Four arms, 3,200 a year, carry the motors of a small aircraft that is often crashed; the four may weigh 13 g together, and carbon-fibre sheet can't be had. Measured along the arm from the aircraft's middle, two plates clamp it out to 27 mm, with M2 screws at (13.9, -2.4) and (23.1, 1.6) and a spare one at (17.8, -3.1), and the next arm's root meets it on a plane through the middle at 35.1° to the arm, where a cover's tongue 5.1 mm wide comes down from 16.4 mm out. The motor's axis is at 69.5 mm; its four M2 screws lie at 45° to the arm on a circle of 9 to 12 mm, its shaft and a 4 mm clip hang up to 1.3 mm below its seat, and it lifts with 5 N, while a crash can put 73 N on it.

The load is bending, and the mass limit rules out metal: in aluminium four such arms weigh some 18 g. I rout them from glass-epoxy laminate, 3 mm thick, about 3.1 g each.

The worst section is just outside the plates, 7.1 mm wide. Thrust puts 5 × 41 / 10.2 = 20 MPa on it. It breaks at about 340 MPa, or 340 × 10.2 / 41 = 85 N, so the 73 N crash is met, and the four weigh some 12.5 g. Phenolic laminate breaks at about 120 MPa: 3.5 mm of it would bear only 41 N, 32 N short, and the 4.7 mm that the crash asks would bring the four to some 15 g. I ask the aircraft's designer to set the upper plate and the motors 0.5 mm lower than on a 3.5 mm arm, and to put a 0.3 mm washer under the head of each motor screw. Without it the screws would end within 0.5 mm of the windings; with it they stay at least 0.7 mm off. For harder crashes the arm is replaceable. It tapers to 5.9 mm at 58 mm, as the bending falls off toward the motor.

Four slots take motors on any circle from 9 to 12 mm, and a 5 mm hole clears the clip by 0.5 mm. The root stops 0.05 mm short of the shared plane and is notched for the tongue. Turned over, the same shape fits the opposite hand, so the outer edges are chamfered 0.4 mm on both faces.

The model, in build123d:

```python
"""Arm. Along x from the aircraft's middle. One shape serves all four corners: two are turned over."""

import math
from build123d import *

DIAGONAL = 139
ROTOR_X = 40
ARM_REACH = DIAGONAL / 2
ARM_ANGLE = math.degrees(math.acos(ROTOR_X / ARM_REACH))
ROTORS = {"rear right": (-1, -1, 1, 238), "front right": (1, -1, -1, 59),
          "front left": (1, 1, 1, 56), "rear left": (-1, 1, -1, 3)}
CORNERS = [(sx, sy) for sx, sy, _, _ in ROTORS.values()]
ARM_T = 3  # glass-epoxy laminate
M2_CLEAR = 2.2
STACK_PITCH, WIDE_PITCH = 20, 25.5  # the two usual board patterns
PLATE_CHAMFER = 0.4
ARM_SCREW = (12, 19.8)
NOTCH_X, NOTCH_Y = 2.7, 16.2  # between the arm roots, for the side cover's tongue
ROOT_GAP = 0.1
SEAT_PCD, SEAT_SLOT_PCD, SEAT_HOLE_D, SEAT_LOBE_R = 12, 9, 5, 2.3
LUG_ANGLES = (45, 135, 225, 315)
ARM_INNER = [(26.5, 4.6), (28.4, 4.1), (58, 3.3)]
ARM_OUTER = [(58, -2.6), (26.5, -3)]
ARM_FLARE = (5.6, 17.5)
ARM_TIP = [(7, 4.3), (10.6, 1.3)]  # from the motor's axis
ARM_ROOT = [(15.2, 13.6), (15.2, 10.2), (11, 5.5), (ROOT_GAP / 2, 5.5), (ROOT_GAP / 2, NOTCH_Y - 2)]


def outline(points, radius=0.0):
    """A face through (x, y) corners, each rounded by radius or by a third value of its own."""
    corners, ends, edges = [Vector(p[0], p[1]) for p in points], [], []
    for k, here in enumerate(corners):
        back, on = corners[k - 1] - here, corners[(k + 1) % len(corners)] - here
        half = math.radians(back.get_angle(on)) / 2
        wanted = points[k][2] if len(points[k]) > 2 else radius
        if not wanted or half > math.radians(89):
            ends.append((here, here))
            continue
        run = min(wanted / math.tan(half), 0.48 * back.length, 0.48 * on.length)
        sag = run * math.tan(half) * (1 / math.sin(half) - 1)
        back, on = back.normalized(), on.normalized()
        ends.append((here + back * run, here + on * run))
        edges.append(Edge.make_three_point_arc(ends[-1][0], here + (back + on).normalized() * sag, ends[-1][1]))
    edges += [Edge.make_line(ends[k - 1][1], ends[k][0]) for k in range(len(ends))]
    face = Face(Wire.combine(edges)[0])
    return face if face.normal_at().Z > 0 else -face


def flipped(points):
    return [(p[0], -p[1], *p[2:]) for p in reversed(points)]


def turned(point, angle):
    c, s = math.cos(math.radians(angle)), math.sin(math.radians(angle))
    return (point[0] * c - point[1] * s, point[0] * s + point[1] * c, *point[2:])


def pattern(x, y, about=0):
    return [(about + sx * x, sy * y) for sx, sy in CORNERS]


STACK_HOLES = pattern(STACK_PITCH / 2, STACK_PITCH / 2)
SPARE_HOLES = pattern(WIDE_PITCH / 2, WIDE_PITCH / 2)
ARM_HOLES = pattern(*ARM_SCREW)

root = [turned(p, -ARM_ANGLE) for p in ARM_ROOT + [(NOTCH_X, NOTCH_Y - 2), (NOTCH_X, NOTCH_Y + 0.2), ARM_FLARE]]
seat = [(-8.6, 3.3), (-6.9, 4.4), (-5.2, 7.3, SEAT_LOBE_R), (-1.6, 5.6), (1.6, 5.6), (5.2, 7.3, SEAT_LOBE_R), *ARM_TIP]
seat = [(ARM_REACH + p[0], *p[1:]) for p in seat]
with BuildPart() as arm:
    with BuildSketch():
        add(outline(root + ARM_INNER + seat + flipped(seat[1:]) + ARM_OUTER, 1.6))
        with Locations([turned(holes[2], -ARM_ANGLE) for holes in (STACK_HOLES, SPARE_HOLES, ARM_HOLES)]):
            Circle(M2_CLEAR / 2, mode=Mode.SUBTRACT)
        with Locations((ARM_REACH, 0)):
            Circle(SEAT_HOLE_D / 2, mode=Mode.SUBTRACT)
            with PolarLocations((SEAT_PCD + SEAT_SLOT_PCD) / 4, len(LUG_ANGLES), LUG_ANGLES[0]):
                SlotCenterToCenter((SEAT_PCD - SEAT_SLOT_PCD) / 2, M2_CLEAR, mode=Mode.SUBTRACT)
    extrude(amount=ARM_T)
    chamfer([edge for face in arm.faces().filter_by(Plane.XY) for edge in face.outer_wire().edges()], PLATE_CHAMFER)

result = arm.part
```
